The lifting column of a robot arm has two side plates that must be joined near their foot, parallel, by a part that also steadies the lower end of a ball screw. From the column's pivot axis, x goes back, z up along the column, y sideways.

The plates' inner faces are at y ±78. Each plate is 12 mm thick, with a reamed 5 mm hole at x 149, z 60 and 4.5 mm holes at x 143 and 155, z 60. The screw's axis is x 152, y 0. Its tail runs in a 10 × 26 × 8 bearing, top face at z 67, and goes on down into a brake, 39 mm across, held by two M3 screws at y ±24. Two rubber buffers with M4 studs stand at x 152, y ±32, z 67. If the lift overruns, they take 2,200 N together. We need 20 a year.

An overrun loads the tie as a beam between the side plates: 1,100 N at each buffer, 46 mm from the plate, bends it with 51 N m. I mill it from 6061-T6 plate, 14 mm thick and 20 mm wide.

Round the screw a 38 mm boss makes up for the bearing's bore. The weakest section is there, with at least 12 mm of width left beside the 26 mm seat: Z = 12 × 14²/6 = 392 mm³, so 129 MPa, about half of yield. The seat is 8 mm deep and 0.01 mm under the bearing's ring. Below it a 22 mm hole leaves a shoulder and lets the screw's tail through to the brake.

Each end face has a reamed 5 mm hole, which sets the plates' position, between two M4 threads, which only clamp. Buffers and brake screw straight into the plate. The boss runs into the bar with 8 mm radii.

The part in OpenSCAD (millimetres):

```openscad
// Tie. Joins the cheeks low down, steadies the foot of the ball screw and carries its brake.

$fn = 96;
eps = 0.01;

BLIND_M4 = 11;  // depth of blind tapped holes
LEAD_IN = 0.5;
M7 = 0.01;
CHEEK_Y = 78;
CHEEK_T = 12;
LIFT_X = 152;
TIE_Z = 53;
TIE_T = 14;
TIE_X = [139, 159];
TIE_SCREWS = [[143, 60], [155, 60]];  // x, z
TIE_DOWEL = [5, 20];
TIE_DOWEL_AT = [149, 60];  // x, z
LIFT_BUFFERS = [[LIFT_X, -32], [LIFT_X, 32]];
TAIL_BEARING = [10, 26, 8];
LIFT_BRAKE_SCREWS = [[LIFT_X, -24], [LIFT_X, 24]];

top = TIE_Z + TIE_T;
outer = TAIL_BEARING[1];
width = TAIL_BEARING[2];

// The cutters go down from a face at z = 0.
module hole(d, depth) {
    translate([0, 0, -depth])
        cylinder(d = d, h = depth + eps);
}

// A seat with a lead-in.
module bore(d, depth) {
    hole(d, depth);
    translate([0, 0, -LEAD_IN])
        cylinder(r1 = d / 2, r2 = d / 2 + LEAD_IN + eps, h = LEAD_IN + eps);
}

// Blind reamed hole, 1 deeper than half the length given in size; it ends in the drill's point.
module dowel_hole(size) {
    d = size[0];
    depth = size[1] / 2 + 1;
    rotate_extrude()
        polygon([[0, eps], [0, -depth - 0.3 * d], [d / 2, -depth], [d / 2, eps]]);
}

module at_top(points) {
    for (p = points)
        translate([p[0], p[1], top])
            children();
}

// Both ends, where the cheeks sit; points are x, z.
module at_ends(points) {
    for (side = [0, 1], p = points)
        mirror([0, side, 0])
            translate([p[0], CHEEK_Y, p[1]])
                rotate([-90, 0, 0])
                    children();
}

module outline() {
    offset(r = -8)
        offset(delta = 8)
            union() {
                translate([TIE_X[0], -CHEEK_Y])
                    square([TIE_X[1] - TIE_X[0], 2 * CHEEK_Y]);
                translate([LIFT_X, 0])
                    circle(19);
            }
}

module tie() {
    difference() {
        translate([0, 0, TIE_Z])
            linear_extrude(TIE_T)
                outline();

        at_top([[LIFT_X, 0]]) {
            bore(outer - M7, width);
            hole(outer - 4, TIE_T + eps);
        }
        at_top(LIFT_BUFFERS) hole(4, TIE_T + eps);
        at_top(LIFT_BRAKE_SCREWS) hole(3, TIE_T + eps);

        at_ends([TIE_DOWEL_AT]) dowel_hole([TIE_DOWEL[0], 2 * (TIE_DOWEL[1] - CHEEK_T)]);
        at_ends(TIE_SCREWS) hole(4, BLIND_M4);
    }
}

tie();
```
